The print unit of a wall printer climbs a vertical guide that parts halfway for transport. This is the guide's upper half. Datum: the middle of its lower end.

- Left face, 20 mm out: a 15 mm wide profile rail, its middle 8 mm toward the wall, with 18 M4 screws at 60 mm pitch from 30 mm up. It must lie straight without being set by gauge.
- Right face, 20 mm out: support plates with M5 screws 18 mm to each side of the middle, at heights of 35, 965 and 1,035 mm.
- Rear face, 30 mm out: M5 screws for a belt idler, 11 mm right, at 1,035 and 1,067 mm; for an end stop, 11 mm left, at 1,067 and 1,083 mm.
- Front face, 30 mm out: M4 screws for a sensor, 10 mm left, at 926 and 944 mm.
- The lower half has two 8 mm pins, 21 mm before and behind the middle, standing out 15 mm. The rear one is round; the front one is a diamond pin, which bears only to the left and right and takes up 0.1 mm of error in their distance.
- Loads: 1,000 N down at the idler at rest and up to 1,500 N in a hard start, 57 mm behind the middle and 16 mm left of it; a 10 N m couple from the print unit.
- 200 a year.

Four faces at fixed distances, all with screws, suggest a 40 x 60 mm hollow section. It is an own extrusion in 6063-T6, sawn to 1,090 mm, then drilled and tapped in a jig.

The die is worth having for one detail: a rib, 2 mm wide and 1.5 mm high, along the left face. The rail is pressed against it while it is screwed down, and so lies straight. The walls are 6 mm, which gives an M4 or M5 screw enough thread without inserts.

Two round ports inside, 21 mm from the middle, run the whole length. At the lower end they are reamed to 8.05 mm, 16 mm deep, and take the pins.

The idler's pull bends the beam by up to 1,500 N x 57 mm = 86 N m; over 15,400 mm³ that is 6 MPa. Its 16 mm to the left add 24 N m, over 11,600 mm³ another 2 MPa, and the pull itself presses with 1 MPa: 9 MPa in all. The print unit's 10 N m, halfway between the supports, moves the beam by less than 0.01 mm.

The part in CadQuery (millimetres):

```python
"""Upper beam."""

import cadquery as cq

RIGHT, LEFT, REAR, FRONT, DOWN = (1, 0, 0), (-1, 0, 0), (0, 1, 0), (0, -1, 0), (0, 0, -1)


def grid(across, along):
    return [(u, v) for u in across for v in along]


def both(size, middle=0):
    return (middle - size, middle + size)


CELL = 30
CORE = 6.8
RAIL_15, BLOCK_15 = (15, 15, 11, 4.5, 7.5, 5.3), (28, 4.3, 34, 61.4, 39.4, 26, 26, 4, 5)
RAIL_PITCH = 60
RAIL_RIB = (2, 1.5)  # width and height of the extruded rib that a size 15 rail is pressed against
DOWEL, DOWEL_PLAY = (8, 30), 0.05  # the pins' diameter and length, and how much wider their holes are in this half
DOWEL_DEEP = DOWEL[1] / 2 + 1
DECK = 280
LOWER_L = 1100
UPPER_L = 1000
JOINT_Z, MAST_TOP = DECK + LOWER_L, DECK + LOWER_L + UPPER_L
BEAM_X, BEAM_Y, BEAM_W, BEAM_D, BEAM_WALL, BEAM_TOP = 50, 412, 40, 60, 6, 2455
BEAM_REAR, BEAM_JOINT, BEAM_PORTS = BEAM_Y + BEAM_D, JOINT_Z - CELL / 2, both(21)
SCAN_Y = 450
SCAN_HOLES = [375 + RAIL_PITCH * k for k in range(35)]
BEAM_PLATE = (72, 100, 12)
BEAM_PLATE_SCREWS = grid((-12, 24), both(35))
BEAM_PLATE_Y = BEAM_REAR - BEAM_PLATE[0] / 2
ARM_ZS = (497, 1065, BEAM_JOINT, MAST_TOP - CELL / 2)
BELT_X = 54
IDLER_Z = 2416
IDLER_SCREWS = grid([27], both(16))
LOWER_STOP_Y = 402
LOWER_STOP_SCREWS = grid((22, 46), [-22])
SCAN_BUFFER = (25, 20, 6, 10)
HOME_Z = 395
LIMIT_Z = 2300
SCAN_BRACKET_SCREWS = grid([24], both(9))
UPPER_STOP = (62, 28, 26)
UPPER_STOP_SCREWS = grid([59], both(8))
HEAD_Z = 1300
CARRIAGE_H = 132
SCAN = (-860, 1040)
LOWER_STOP_Z = HEAD_Z + SCAN[0] - CARRIAGE_H / 2 - SCAN_BUFFER[1]
UPPER_STOP_Z = HEAD_Z + SCAN[1] + CARRIAGE_H / 2 + SCAN_BUFFER[1] + UPPER_STOP[1] / 2
SCAN_HOME_X = BEAM_X - BLOCK_15[0] / 2


def drill(body, d, spots, depth, out):
    """Holes into the face that looks toward out."""
    hole = cq.Solid.makeCylinder(d / 2, depth, cq.Vector(0, 0, 0), cq.Vector(out) * -1)
    return body.cut(cq.Workplane("XY").pushPoints(spots).eachpoint(hole))


def ream_blind(body, d, spots, depth, out):
    """Reamed holes, with the drill before the reamer half a millimetre deeper."""
    body = drill(body, d, spots, depth, out)
    return drill(body, round(d - 0.2, 1), spots, depth + 0.5, out)


def at_y(spots, y, off=(0, 0)):
    return [(u + off[0], y, v + off[1]) for u, v in spots]


def at_x(spots, x, off=(0, 0)):
    return [(x, u + off[0], v + off[1]) for u, v in spots]


def beam_profile(length):
    """The extruded beam, before any holes are drilled."""
    ports = [(0, y) for y in BEAM_PORTS]  # screw ports
    rib = (
        cq.Workplane("XY")
        .box(RAIL_RIB[1], RAIL_RIB[0], length, centered=False)
        .translate((-BEAM_W / 2 - RAIL_RIB[1], SCAN_Y + RAIL_15[0] / 2 - BEAM_Y - BEAM_D / 2, 0))
    )
    cavity = (
        cq.Workplane("XY")
        .rect(BEAM_W - 2 * BEAM_WALL, BEAM_D - 2 * BEAM_WALL)
        .extrude(length)
        .edges("|Z")
        .fillet(1)
    )
    return (
        cq.Workplane("XY")
        .rect(BEAM_W, BEAM_D)
        .extrude(length)
        .edges("|Z")
        .fillet(1)
        .union(rib)
        .cut(cavity)
        .union(cq.Workplane("XY").pushPoints(ports).circle(6.8).extrude(length))
        .cut(cq.Workplane("XY").pushPoints(ports).circle(CORE / 2).extrude(length))
    )


def beam_threads(z0, z1):
    """The threads of all that is screwed to the guide beam between two heights."""
    off = cq.Vector(BEAM_X + BEAM_W / 2, BEAM_Y + BEAM_D / 2, z0)
    threads = [
        (4, LEFT, at_x(grid([SCAN_Y], SCAN_HOLES), BEAM_X)),
        (4, FRONT, [p for z in (HOME_Z, LIMIT_Z) for p in at_y(SCAN_BRACKET_SCREWS, BEAM_Y, (SCAN_HOME_X, z))]),
        (5, LEFT, at_x(LOWER_STOP_SCREWS, BEAM_X, (LOWER_STOP_Y, LOWER_STOP_Z))),
        (5, RIGHT, [p for z in ARM_ZS for p in at_x(BEAM_PLATE_SCREWS, BEAM_X + BEAM_W, (BEAM_PLATE_Y, z))]),
        (5, REAR, at_y(IDLER_SCREWS, BEAM_REAR, (BELT_X, IDLER_Z)) + at_y(UPPER_STOP_SCREWS, BEAM_REAR, (0, UPPER_STOP_Z))),
    ]
    return [(d, out, here) for d, out, spots in threads if (here := [cq.Vector(p) - off for p in spots if z0 < p[2] < z1])]


z0 = BEAM_JOINT
z1 = BEAM_TOP

tube = beam_profile(z1 - z0)
for d, out, spots in beam_threads(z0, z1):
    tube = drill(tube, d, spots, BEAM_WALL + 1, out)
tube = ream_blind(tube, DOWEL[0] + DOWEL_PLAY, [(0, y, 0) for y in BEAM_PORTS], DOWEL_DEEP, DOWN)

result = tube
```
